- Carries the parking lock of a wheelchair on the side of its frame; two hold each lock.
- Frame: a straight horizontal 6061 tube, 25 mm outside, 2 mm wall. The part joins it permanently and points square outward.
- Lock plate: 6 mm steel, lying flat against the outer end, 37.5 mm from the tube's axis.
- The plate has slots 8.4 mm wide and slides 5 mm each way along the tube for adjustment.
- One M8 x 25 bolt with a 1.6 mm washer enters from outside and is tightened to 15 N·m. The tube is hollow there, and a screw drawn up through it would squash it at more than 2.5 N·m.
- Neighbouring fixing point: 55 mm away along the tube.
- Parking on a 5° slope puts about 70 N along the tyre on each lock. At a friction of 0.3 the lock must press on the tyre with about 230 N.
- Outdoor use, splashes.
- 2,400 a year.

A bolt through the hollow tube couldn't be drawn up to 15 N·m, so the part itself must hold the thread, and it must weld to a 6061 tube. So it is a 6061 boss, turned from bar.

At 20 mm diameter its end leaves almost 6 mm of flat face on each side of the 8.4 mm slot. The clamped plate therefore can't rock, wherever it is set. The other end is coped to the tube's 12.5 mm radius, which gives the weld a close seam all round and sets the boss square to the tube's length. It could still swing round the tube, so the welding fixture holds both bosses level.

From the tube's surface to the plate there are 25 mm of metal, tapped M8 from the outer end. The bolt passes 7.6 mm of washer and plate and engages 17.4 mm, more than twice its diameter. That suits a thread in aluminium: 15 N·m pulls the bolt with about 15 / (0.2 × 0.008) = 9.4 kN. The thread is cut after welding, so heat and spatter don't spoil it. The tube's wall then closes the hole's inner end, so the tap needs a short lead, of three threads at most. That leaves about 4 mm without full thread, and the bolt stops 7.6 mm short of the wall.

The model, in build123d:

```python
"""Lock boss. Coped and welded to the side tube, and tapped M8 for the wheel lock. Origin: the tube's axis."""

from build123d import *

X = Vector(1, 0, 0)
TUBE = 25
COPE_STOP = 5  # the boss's blank starts this far from the tube's axis, before the cope is cut
FRAME_X = 200  # from the wheelchair's middle to the side tube's axis
FRAME_OUT = FRAME_X + TUBE / 2
LOCK_BOSS_D = 20
LOCK_BOSS_L = 25
LOCK_X = FRAME_OUT + LOCK_BOSS_L


def drill(d, centre, along, length=60):
    """Takes a round hole out of the part being built, half its length to each side of centre."""
    with Locations(Plane(Vector(centre), z_dir=along)):
        Cylinder(d / 2, length, mode=Mode.SUBTRACT)


def lathe(profile, mode=Mode.ADD):
    """Revolves corners (radius, z) about z."""
    revolve(Face(Wire.make_polygon([(r, 0, z) for r, z in profile])), Axis.Z, mode=mode)


with BuildPart() as part:
    lathe([(4, COPE_STOP), (LOCK_BOSS_D / 2, COPE_STOP), (LOCK_BOSS_D / 2, LOCK_X - FRAME_X), (4, LOCK_X - FRAME_X)])
    drill(TUBE, (0, 0, 0), X)

result = part.part
```
